When a tap is pressed onto the work, its spindle should give 2 mm before it stands solid. This ring passes the push from a turning tube to a spring, then to a fixed bush.

Positions are from the back face of a lip in the fixed hub; plus is away from the tap.

- Hub bore 18 mm. The lip has a 15.2 mm bore and reaches from 0 to -1 mm.
- Tube end, steel, 17.5 mm outside and 12 mm inside: rests at -3.3 mm and must never touch the lip.
- Bush face, 14.6 mm outside and 12 mm inside: at +3 mm.
- Spring, 17.4 mm outside and 15.2 mm inside: pushes the ring toward the lip with 14 to 17 N.
- An 11.96 mm spindle runs through the middle.
- Thrust 100 N with the tube turning at 500 rpm, in grease.
- 1,500 a year.

The ring is a flanged bush. Its flange catches behind the lip and its spigot reaches through to meet the tube.

The flange is 1 mm thick, which leaves exactly 2 mm to the bush face. At 17.8 mm across it overlaps the lip by 1.3 mm all round and gives the spring its seat. The spigot is 15.0 mm across and 3.3 mm long. After 2 mm of travel it still stands 0.3 mm proud of the lip, so the tube can't reach the hub. The 12.2 mm bore stays clear of the spindle.

A steel tube turns on the end face under thrust, so I choose CuSn12 bronze. The smallest contact is at the bush, between 14.6 and 12.2 mm: 100 N on 50 mm² is 2 MPa. All faces are concentric, and the ring is turned from bar.

The model, in build123d:

```python
"""Cushion ring, at rest.

z = 0 is the spigot's free end, so the lip's back face lies at z = 3.3; plus is away from the tap.
"""

from build123d import *

HUB_BORE = 18
SPINDLE_D = 12
LIP_D = 15.2
SPIGOT_L = 3.3
CUSHION_FLANGE = 1
CUSHION_L = SPIGOT_L + CUSHION_FLANGE
CUSHION_OUT = [(LIP_D - 0.2, 0), (LIP_D - 0.2, SPIGOT_L), (HUB_BORE - 0.2, SPIGOT_L), (HUB_BORE - 0.2, CUSHION_L)]
CUSHION_IN = [(SPINDLE_D + 0.2, 0), (SPINDLE_D + 0.2, CUSHION_L)]


def section(outside, inside=None):
    """Half section of a turned piece, solid if it has no inside."""
    rows = outside + (inside or [(0, outside[0][1]), (0, outside[-1][1])])[::-1]
    with BuildSketch(Plane.XZ) as half:
        Polygon(*[(d / 2, z) for d, z, *_ in rows], align=None)
        for d, z, size in [row for row in rows if len(row) == 3]:
            chamfer(half.vertices().sort_by_distance((d / 2, z, 0))[0], size)
    return half.sketch


with BuildPart() as ring:
    revolve(section(CUSHION_OUT, CUSHION_IN))

result = ring.part
```
